Operators start, reset and stop the robot at its side, yet the buttons should catch as little as possible in a narrow aisle. Please design the recessed panel for them.

The side cover is 2 mm sheet with an opening in its upper edge. The opening is 40 mm high, 116 mm wide at the bottom and 164 mm at the top. The cover's horizontal top, 2 mm thick, is cut back 23.1 mm from the outer face over the same 164 mm, so a hand can come slantwise from above. The cabinet's underside lies 33 mm over that top and stands 5 mm farther out than the cover.

Three buttons with 16 mm threaded barrels go in: two with 16 mm heads that rise 7 mm, and a stop button with a 30 mm head that rises 22 mm and is rounded 5 mm at its edge. Each has a 19 mm nut behind. A palm may hit the stop button with 150 N. It's an indoor machine with white covers. Volume is 120 a year, two per robot.

The two openings set the lean: 23.1 mm back over 40 mm of height is a face leaning 30°. Buttons on it point outward and up, toward a standing person. If the face began right at the cover's outside, the stop button's head would stand 12 mm out and could catch in the aisle. So the whole face lies 12 mm deeper, with a floor at its foot. That brings the stop button's head level with the cover's face, and the two small heads lie about 15 mm behind it. At the top the sloping face reaches 35.1 mm back, so I ask the cover's designer to cut the cover's top back 35.1 mm instead of 23.1 mm.

A sloping scoop with side walls and a flange would need several bends and welds in sheet, and 120 a year doesn't pay for a mould. I print it in PA12 powder, then smooth and paint it white.

The walls are 3 mm. A 2 mm flange lies behind the cover and overlaps the opening by about 8 mm along the bottom and sides, where it is glued. That gives some 1,770 mm² of glue; 150 N loads it to about 0.1 MPa on average. But the top has no flange, so the push on the stop button passes 30 mm above the middle of the glue and 35 mm to its side. With a stiff flange that makes about 0.54 MPa at the upper end of the nearer side. It pulls the flange off the cover, so the glue must be a toughened structural adhesive on roughened faces.

The holes are 16.3 mm, at 42 and 5 mm to one side of the middle and 35 mm to the other. The stop button has the end place, with 17 mm between its head and the next, and stands 15 mm higher, so a palm can hit it alone.

The model, in OpenSCAD:

```openscad
// Button recess. x runs along the cover from the robot's middle, y up from the floor, and z outward from the cover's inner face.

$fn = 96;

BASE_TOP = 205;
COVER_T = 2;
RECESS_X = 202;
RECESS_TOP = 164;
RECESS_BOTTOM = 116;
RECESS_H = 40;
RECESS_LEAN = 30;
RECESS_WALL = 3;
RECESS_BUTTONS = [-42, -5, 35];
RECESS_SINK = 12;  // from the cover's face back to the foot of the sloping face, so that the stop button doesn't stand out
COVER_TOP = BASE_TOP - COVER_T;

RECESS_LOW = BASE_TOP - RECESS_H;
RECESS_DEEP = RECESS_H * tan(RECESS_LEAN);

module rod(d, z0, z1) {
    translate([0, 0, z0]) cylinder(d = d, h = z1 - z0);
}

// Extrudes a profile between two heights.
module pull(z0, z1) {
    translate([0, 0, z0]) linear_extrude(z1 - z0) children();
}

module recess_outline(grow, top) {
    run = (RECESS_TOP - RECESS_BOTTOM) / 2 / RECESS_H;
    low = RECESS_LOW - grow;
    function half(y) = RECESS_BOTTOM / 2 + grow * 1.2 + run * (y - RECESS_LOW);
    translate([RECESS_X, 0])
        polygon([[-half(low), low], [half(low), low], [half(top), top], [-half(top), top]]);
}

// A place on the sloping face, with z square to the face.
module on_slope(x = 0) {
    translate([RECESS_X + x, RECESS_LOW + RECESS_H * 0.55, COVER_T - RECESS_SINK - RECESS_DEEP * 0.55])
        rotate([-RECESS_LEAN, 0, 0])
            children();
}

// Everything in front of the sloping face, or of a plane parallel to it.
module above_slope(z = 0) {
    on_slope() translate([-150, -100, z]) cube([300, 200, 100]);
}

module scoop() {
    intersection() {
        pull(-30 - RECESS_SINK, COVER_T) recess_outline(0, BASE_TOP);
        above_slope();
    }
}

module recess() {
    difference() {
        union() {
            intersection() {
                pull(-30 - RECESS_SINK, 0) recess_outline(RECESS_WALL, COVER_TOP);
                above_slope(-RECESS_WALL);
            }
            pull(-2, 0) recess_outline(8, COVER_TOP);  // flange, bonded behind the cover
        }
        scoop();
        // The three buttons' places on the sloping face.
        for (x = RECESS_BUTTONS)
            on_slope(x) rod(16.3, -RECESS_WALL - 1, 1);
    }
}

recess();
```
